The left half of a toy dinosaur's lower jaw is also a link in its walking gear: the left leg rocks it, and it guides the leg. Datum: the jaw's hinge axis and the toy's middle plane; x toward the tail, y up, z outward.

- Hinge: a fixed split peg, 4.4 mm at its root and 4.27 mm at its barbs, standing out from the body's side at z 14. Its 5 mm barbs catch at z 20.9.
- Leg: a 3 mm pin, 13 mm from the hinge and 8.3 degrees above x with the mouth shut. Its shoulder is at z 19.1 and its tip at 21.9.
- Swing 40 degrees, at up to 56 cycles a minute. About 5 N at the pin when a hand presses on the toy.
- The right half carries a plug at the chin, 3.46 x 1.96 mm and 3 mm long, centred at (-27.9, -4.9). Small ribs make it 2.08 mm high.
- The body fills the space behind the mouth out to z 14.
- Light, as it hangs far forward.

Since the leg needs a rocking guide anyway, the jaw and its lever are one piece, in ABS. The shell has 1 mm walls to save weight at the front, and its inside clears the body by 0.4 mm.

On the hinge peg rides a sleeve with a bore from z 14.2 to 20.9, which narrows with the peg from 4.6 to 4.46 mm. That length of 6.7 mm keeps the jaw from wobbling, although only one side of it is driven. The sleeve ends at the barbs, so they hold it on.

The leg's pin lies further out than the cheek. The lever therefore steps outward to a plate 1.5 mm thick, from z 19.4, which leaves 0.3 mm to the pin's shoulder. Its eye is 3.2 mm. Beside the hole at least 2.2 mm of plastic remains, both sides together, and 5 / (2.2 x 1.5) is only about 1.5 MPa. The step bears more, as a pull along the lever bends it: its sloping web is 1.58 mm thick and 6.4 mm wide, and lies up to 2.9 mm inward of the plate's middle. That makes 6 x 5 x 2.9 / (6.4 x 1.58 x 1.58), or about 5.4 MPa, still far below the 40 MPa or so at which ABS yields.

At the chin a slot of 3.5 x 2 mm lets the plug slide in, and only its ribs are tight.

The part in CadQuery (millimetres):

```python
"""Left jaw."""

import math
import cadquery as cq

WALL, STOUT_WALL = 1.0, 1.2  # the shell; the wall in front of the chin's slots
CORE_DRAFT = 0.6  # degrees, on ribs, bosses and cores
PLAY = 0.2
FLOAT = 0.2  # end float
LEAD_IN = 0.3  # chamfers
SMALL_RADIUS = 0.4
TILT = 36.5  # the gearbox, nose up
THROW = 4.4
PEG_REACH = 31.5  # hip to jaw peg
COUPLER = 28.6  # crank pin to lever pin
ROCKER = 13  # jaw peg to lever pin
SOLE = 31  # crank pin to sole
CRANK_ANGLE = -78  # the left crank, from the rearward horizontal
JAW_OPEN = 1.5
BLOCK_Z = 14
PEG_D = 4.4
SLEEVE_D = 6.8
SLEEVE_Z = 20.9
LEVER_PIN_D = 3
JAW = [(-34, -7), (-10, -6.5), (1.2, -7, 4), (3.5, -2.5, 2), (3.4, 7.4, 1.6), (-4.8, 7.6, 1.6), (-11.2, -1.7, 0.6), (-12.6, -1.7, 0.6), (-13.4, 0), (-34, 0.2)]
JAW_Z, JAW_INSIDE = 19.3, 14.4
JAW_PLAN = [(-32.6, -2), (8, -2), (8, JAW_Z), (-11, JAW_Z, 50), (-29.6, 15.8, 2), (-32.1, 8, 30)]  # x, z
CHIN_LEAN = 1.2  # the front's lower edge lies so much further back
MOUTH = [(-25, -3), (20, -3), (20, JAW_INSIDE), (-12, JAW_INSIDE), (-25.3, 11.6)]  # x, z
CHIN_SLOT, CHIN_SLOT_Y, CHIN_SLOT_Z, CHIN_PLUG = (-29.6, -26.1, 2), (-5.9, -2.9), 14, 3
JAW_BOSS_D = 7.6
LEVER_PLATE = (19.4, SLEEVE_Z)
JAW_LEVER_PLAN = [(2.4, 15.6), (6.6, 15.6), (8.4, LEVER_PLATE[0]), (18, LEVER_PLATE[0]), (18, LEVER_PLATE[1]), (7.4, LEVER_PLATE[1]), (5.8, 17.6), (4.2, 17.6), (4.1, JAW_Z + 0.2), (2.4, JAW_Z + 0.2)]  # x, z
JAW_LEVER_ROOT, JAW_LEVER_ROOT_WIDTH, JAW_LEVER_END_D = (1.4, 0.6), 7, 5.4


def polar(radius, angle, about=(0, 0)):
    return about[0] + radius * math.cos(math.radians(angle)), about[1] + radius * math.sin(math.radians(angle))


def bearing(a, b):
    """The direction from a to b, in degrees."""
    return math.degrees(math.atan2(b[1] - a[1], b[0] - a[0]))


def turn(point, angle, about=(0, 0)):
    """A point of a frame that stands at about and is turned by angle."""
    return polar(math.hypot(*point), bearing((0, 0), point) + angle, about)


def lever_pin(crank_pin):
    """Where the leg's lever meets the rocker."""
    span = math.dist(crank_pin, PEG)
    return polar(COUPLER, bearing(crank_pin, PEG) - math.degrees(math.acos((span**2 + COUPLER**2 - ROCKER**2) / (2 * span * COUPLER))), crank_pin)


HIP = (0, SOLE - polar(THROW, CRANK_ANGLE)[1])
PEG = polar(PEG_REACH, 180 - TILT, HIP)
LEFT_PIN = polar(THROW, CRANK_ANGLE, HIP)
LEFT_LEVER = lever_pin(LEFT_PIN)
JAW_LEVER = polar(ROCKER, bearing(PEG, LEFT_LEVER) - JAW_OPEN)


def rectangle(x0, y0, x1, y1):
    return [(x0, y0), (x1, y0), (x1, y1), (x0, y1)]


def placed(corners, at, angle):
    return [(*turn(c[:2], angle, at), *c[2:]) for c in corners]


def inset(corners, by):
    """The outline moved inward, as the inside of a wall."""
    moved = []
    for before, corner, after in zip(corners[-1:] + corners[:-1], corners, corners[1:] + corners[:1]):
        bend = (bearing(corner, after) - bearing(before, corner) + 180) % 360 - 180
        point = polar(by / math.cos(math.radians(bend / 2)), bearing(before, corner) + bend / 2 + 90, corner)
        moved.append((*point, *(max(r - math.copysign(1, bend) * by, 0.25) for r in corner[2:])))
    return moved


def outline(corners):
    points = [c[:2] for c in corners]
    sketch = cq.Sketch().polygon([*points, points[0]])
    for x, y, radius in (c for c in corners if len(c) == 3):
        sketch = sketch.vertices(cq.selectors.NearestToPointSelector((x, y, 0))).fillet(radius).reset()
    return sketch


def prism(corners, z0, z1, draft=CORE_DRAFT):
    """An outline at z0, carried to z1 and narrowing on the way by its draft."""
    base = cq.Workplane("XY", origin=(0, 0, z0))
    if not draft:
        return base.placeSketch(outline(corners)).extrude(z1 - z0)
    end = outline(inset(corners, abs(z1 - z0) * math.tan(math.radians(draft))))
    return base.placeSketch(outline(corners), end.moved(cq.Location(cq.Vector(0, 0, z1 - z0)))).loft(ruled=True)


def across(corners, y0, y1):
    """An outline in X and Z, extruded from y0 to y1."""
    return cq.Workplane("XZ", origin=(0, y0, 0)).polyline(corners).close().extrude(y0 - y1)


def turned(at, steps):
    """A round feature through (diameter, z) steps."""
    profile = [(0, steps[0][1]), *((d / 2, z) for d, z in steps), (0, steps[-1][1])]
    return cq.Workplane("XZ", origin=(*at, 0)).polyline(profile).close().revolve(360, (0, 0, 0), (0, 1, 0))


def taper(length, draft=CORE_DRAFT):
    """What a diameter loses to draft."""
    return 2 * abs(length) * math.tan(math.radians(draft))


def boss(at, d, root, tip):
    """A drafted post or core, d across at its tip."""
    return turned(at, [(d + taper(tip - root), root), (d, tip)])


def sleeve_bore(mouth, end=SLEEVE_Z):
    """The bore that rides on a split peg."""
    d = PEG_D + PLAY
    return turned((0, 0), [(d + 2 * LEAD_IN, mouth), (d, mouth + LEAD_IN), (d - taper(end - mouth), end)])


def bore(at, d, mouth, end, lead=LEAD_IN):
    """A straight hole with a lead-in."""
    return turned(at, [(d + 2 * lead, mouth), (d, mouth + math.copysign(lead, end - mouth)), (d, end)])


def lever(root, root_width, end, end_d):
    """A tapering arm with a round end."""
    length, radius = math.dist(root, end), end_d / 2
    return placed([(0, -root_width / 2), (length + radius, -radius, radius - LEAD_IN), (length + radius, radius, radius - LEAD_IN), (0, root_width / 2)], root, bearing(root, end))


def rim_edges(part, chosen):
    """The edges round the patch of chosen faces."""
    edges = [edge for face in part.faces().vals() if chosen(face) for edge in face.Edges()]
    return [edge for edge in edges if sum(edge.isSame(other) for other in edges) == 1]


def jaw_plan(wall=0.0):
    """The jaw as seen from above, leaning back toward the chin's lower edge."""
    low, high = JAW[0][1] - 1, JAW[4][1] + 1
    lean = CHIN_LEAN / (JAW[-1][1] - JAW[0][1])
    sections = [
        outline([(x + (JAW[-1][1] - y) * lean, *rest) for x, *rest in inset(JAW_PLAN, wall)]).moved(cq.Location(cq.Vector(0, 0, -y)))
        for y in (low, high)
    ]
    return cq.Workplane("XZ").placeSketch(*sections).loft(ruled=True)


def chin_slot(y):
    return rectangle(CHIN_SLOT[0], y, CHIN_SLOT[1], y + CHIN_SLOT[2])


def chin_core(slot, start):
    return prism(slot, start, CHIN_SLOT_Z).intersect(jaw_plan(STOUT_WALL))


def jaw_half(hub_d):
    jaw = prism(JAW, 0, JAW_Z + 1).intersect(jaw_plan())
    rim = [edge for edge in rim_edges(jaw, lambda face: face.normalAt().z > 0.025) if edge.Center().z > LEAD_IN]
    jaw = jaw.newObject(rim).fillet(SMALL_RADIUS)
    hollow = (
        prism(inset([c[:2] for c in JAW], WALL + taper(MOUTH[-1][1]) / 2), MOUTH[-1][1] - 1, JAW_Z)
        .intersect(jaw_plan(WALL))
        .cut(prism(rectangle(JAW[0][0] - 1, -10, MOUTH[0][0] + LEAD_IN, 10), 0, JAW_Z, 0))
        .cut(boss((0, 0), hub_d, JAW_Z, JAW_INSIDE - 1))
    )
    return (
        jaw.cut(across(MOUTH, -10, 10))
        .cut(hollow)
        .cut(chin_core(rectangle(JAW[0][0], CHIN_SLOT_Y[1], CHIN_SLOT[1], CHIN_SLOT_Y[1] + CHIN_SLOT[2]), 0))
    )


jaw_lever = prism(lever(JAW_LEVER_ROOT, JAW_LEVER_ROOT_WIDTH, JAW_LEVER, JAW_LEVER_END_D), JAW_INSIDE, SLEEVE_Z + 1).intersect(across(JAW_LEVER_PLAN, -10, 10))

jaw = (
    jaw_half(SLEEVE_D)
    .union(turned((0, 0), [(SLEEVE_D - FLOAT, BLOCK_Z + FLOAT), (SLEEVE_D - FLOAT + taper(JAW_Z - BLOCK_Z), JAW_Z), (JAW_BOSS_D, JAW_Z), (JAW_BOSS_D - 1, SLEEVE_Z)]))
    .union(jaw_lever)
    .cut(sleeve_bore(BLOCK_Z + FLOAT))
    .cut(bore(JAW_LEVER, LEVER_PIN_D + PLAY, *LEVER_PLATE, LEAD_IN / 2))
    .cut(prism(chin_slot(CHIN_SLOT_Y[0]), 0, CHIN_PLUG, 0))
    .cut(chin_core(chin_slot(CHIN_SLOT_Y[0]), CHIN_PLUG))
)

result = jaw
```
